This piece slides under the saw's bed and links the vise's moving jaw to its screw. Datum: the jaw's pivot axis, x toward the work, z up from the bed's top.

- Bed: a 24 mm slot through a top 14 mm thick, with sliding faces underneath, 60 mm wide. With the vise full open, the slot ends at x = -50 and the room below at x = -62. That room is 80 mm wide and 100 mm deep.
- Jaw, on top of the bed: an M12 pivot screw at x = 0 reaches z = -19, and a clamping lever's M10 stud at x = -44 reaches z = -22.
- Screw: 20 mm, axis at z = -55. Its half nut, 36 mm long, lies between x = -48 and -12 and swings sideways on a 5 mm pin at z = -38.5.

The nut pushes forward with 3 kN while the work pushes back at up to z = 112.5; the jaw's heel bears at x = -76. Chips and coolant. 400 a year.

The work pushes back up to 167.5 mm above the screw, so the jaw tries to tip. The carrier's front edge, 98 mm from the jaw's heel, is pulled up against the bed with up to 3 x 167.5 / 98 = 5.1 kN. A plate 84 mm long and about 17 mm thick takes this under the slot and holds both threads.

A tongue 23.9 mm wide guides it in the slot. It stops at x = -34, while the plate runs on to -62 beneath the slot's end; a tongue of full length would cost 12 mm of opening.

Two cheeks hang down and hold the nut between them, with the sides open so that it can swing. The front one takes the thrust and is 18 mm thick: 3 kN x 23 mm bends it at its root to about 32 N/mm². The rear one is 14 mm. The 21 mm bores keep clear of the screw.

Grey iron slides well on the iron bed. I cast it in sand and mill the tongue, sliding faces and nut's room.

The model, in OpenSCAD:

```openscad
// Nut carrier.

$fn = 96;
eps = 0.01;

DRAFT = 1.5;  // of the castings: degrees
STOCK = 3;    // what is machined off a face
BED_TOP = 14;
SLOT_W = 24;
NUT_X = [-48, -12];
NUT_PIN_Z = 16.5;
SCREW_Z = -55;
SCREW_D = 20;
JAW_LEVER_R = 44;
JAW_FOOT = 16;

HEAD_DRAFT = 1;
BLEND_R = 3;
BACK = -62 - STOCK;
POST_END = 6;

tongue = SLOT_W / 2 - 0.05;
ways = -BED_TOP - 0.1;

// The drafted side of the post and underside of the head, at x
function post_side(x) = 21 - (x - BACK) * tan(DRAFT);
function head_under(x) = -32 + (x - BACK) * tan(HEAD_DRAFT);

// A box between two values on each axis.
module block(x, y, z) {
    translate([x[0], y[0], z[0]])
        cube([x[1] - x[0], y[1] - y[0], z[1] - z[0]]);
}

// A cylinder along x, between two values of x.
module rod(d, span, z) {
    translate([span[0], 0, z])
        rotate([0, 90, 0])
            cylinder(d = d, h = span[1] - span[0]);
}

// A thin slice at x of a profile drawn in y, z.
module section(x) {
    translate([x, 0, 0])
        rotate([90, 0, 90])
            linear_extrude(eps)
                children();
}

// A convex profile that narrows from the first value of span to the second.
module drafted(span, angle = DRAFT) {
    hull() {
        section(span[0]) children();
        section(span[1] - eps)
            offset(delta = -(span[1] - span[0]) * tan(angle))
                children();
    }
}

module post_profile() {
    hull() {
        translate([-21, -30]) square([42, 10]);
        for (y = [-9, 9])
            translate([y, -64]) circle(r = 12);
    }
}

module foot_section(x) {
    reach = BLEND_R - eps;
    half = post_side(x) + reach;
    section(x)
        translate([-half, head_under(x) - reach])
            square([2 * half, reach + 1]);
}

// Fillets the inside corners between the post and the head.
module blend() {
    end = POST_END + BLEND_R;
    difference() {
        hull() {
            foot_section(BACK);
            foot_section(end - BLEND_R * sin(HEAD_DRAFT) - 2 * eps);
        }
        for (side = [-1, 1])
            hull()
                for (x = [BACK - 1, end + 1])
                    section(x)
                        translate([side * (post_side(x) + BLEND_R), head_under(x) - BLEND_R])
                            circle(r = BLEND_R);
        translate([end, 0, head_under(end) - BLEND_R / cos(HEAD_DRAFT)])
            rotate([90, 0, 0])
                cylinder(r = BLEND_R, h = 60, center = true);
    }
}

module nut_carrier_casting() {
    drafted([BACK, 22], HEAD_DRAFT)
        translate([-26, -32]) square([52, 21]);
    drafted([BACK, 22], HEAD_DRAFT)
        translate([-16, -20]) square([32, 24]);
    drafted([BACK, POST_END])
        post_profile();
    blend();
}

difference() {
    intersection() {
        nut_carrier_casting();
        union() {
            block([-62, 22 + 1], [-30, 30], [-80, ways]);
            block([-34, 22 + 1], [-tongue, tongue], [ways - 5, 0]);  // the tongue stops short, so that the plate can pass under the slot's end
        }
    }
    block(NUT_X, [-30, 30], [-80, -32]);
    rod(SCREW_D + 1, [-62 - eps, POST_END + eps], SCREW_Z);
    rod(5, [-62 - eps, POST_END + eps], SCREW_Z + NUT_PIN_Z);
    translate([0, 0, JAW_FOOT - 44])
        cylinder(d = 12, h = 44);
    translate([-JAW_LEVER_R, 0, JAW_FOOT + 2 - 51])
        cylinder(d = 10, h = 51);
}
```
